- Two ears on each front upright of a small cart hold the pin about which the wheel steers.
- The upright's post is 30 mm square and leans sideways only. The pin's axis lies 41 mm outboard of the post's outer face. It leans with the post, and also 5 degrees back.
- The pin is an M12 bolt. Its ears stand square to it, with inner faces 73.1 mm apart, equally above and below the wheel's axle. The bolt draws them shut on a steel tube, 16 mm across and 72.6 mm long, on which the knuckle turns.
- Between them turns a steering knuckle, whose inboard side sweeps a 30 mm radius about the pin.
- Worst load: a wheel's 0.83 kN along the pin, three times that in bumps, possibly all on one ear. The wheel stands 67.5 mm outboard of the pin.
- Spray, mud. 1,200 a year.

Pushed along the pin, an ear is a short cantilever: 834 N × 41 mm = 34 N m at the weld. A 30 mm wide plate of 8 mm has a modulus of 320 mm³, so it sees 107 MPa, and 320 in the worst bump. The sideways pull from the overhung wheel adds about 9 MPa. S355 just holds that; 6 mm plate would reach some 570 MPa and bend.

Tightening the bolt also bends each ear in by 0.25 mm, onto the tube. Were that all elastic, it would put 3 × 210,000 × 8 × 0.25 / (2 × 41²) = 375 MPa on the weld, so the root yields slightly the first time. The gap limits this set, and it costs no strength: the fully yielded root carries 480 mm³ × 355 MPa = 170 N m, against 103 N m in the worst bump.

The backward lean comes from the hole, not from a bent post. An ear's middle lies 36.55 + 4 = 40.5 mm from the axle's height, and 5 degrees over that distance is 3.5 mm. I set the hole that far off the root's centreline. Turned over, the same laser-cut piece serves above and below, with its offset the other way.

The root is as wide as the post. The tip is rounded at 14 mm, and the hole is 12.2 mm for the bolt.

The part in CadQuery (millimetres):

```python
"""Kingpin ear."""

from math import cos, radians, sin
import cadquery as cq

TYRE_D = 383
AXLE_Z = TYRE_D / 2
STOUT = (30, 30, 3, 3.5)
HEAVY = 8
PLAY = 0.3
KINGPIN_HOLE = 12.2
FORK_GAP = 0.25
KINGPIN_BUSH = (16, 18, 17, 24, 1)
ARM_X, ARM_Z = (80, 270), (125, 290)  # inner and outer pivots of the lower wishbone; heights of the lower and the upper
KINGPIN_X, KINGPIN_LEAN, CASTER = 315, 10, 5  # 34 of scrub radius, 17 of trail
KNUCKLE = (40, 70)
X, Y = cq.Vector(1, 0, 0), cq.Vector(0, 1, 0)


def sind(angle):
    return sin(radians(angle))


def cosd(angle):
    return cos(radians(angle))


EAR_HALF = KNUCKLE[1] / 2 + KINGPIN_BUSH[4] + PLAY + FORK_GAP
KINGPIN = cq.Vector(KINGPIN_X, 0, AXLE_Z)
KINGPIN_WAY = cq.Vector(0, sind(CASTER), cosd(CASTER)) * cosd(KINGPIN_LEAN) - X * sind(KINGPIN_LEAN)
POST_WAY = cq.Vector(KINGPIN_WAY.x, 0, KINGPIN_WAY.z).normalized()  # each kingpin post leans in with its kingpin
POST_FACE = Y.cross(POST_WAY)
OUTER_PIVOT = cq.Vector(ARM_X[1], 0, ARM_Z[0])

root, aside = STOUT[0] / 2 - (KINGPIN - OUTER_PIVOT).dot(POST_FACE), -(EAR_HALF + HEAVY / 2) * KINGPIN_WAY.y

result = (
    cq.Workplane("XY")
    .polyline([(root, aside - 15), (15, -15), (15, 15), (root, aside + 15)])
    .close()
    .extrude(HEAVY / 2, both=True)
    .edges("|Z and >X")
    .fillet(14)
    .faces(">Z")
    .workplane(origin=(0, 0, 0))
    .hole(KINGPIN_HOLE)
)
```
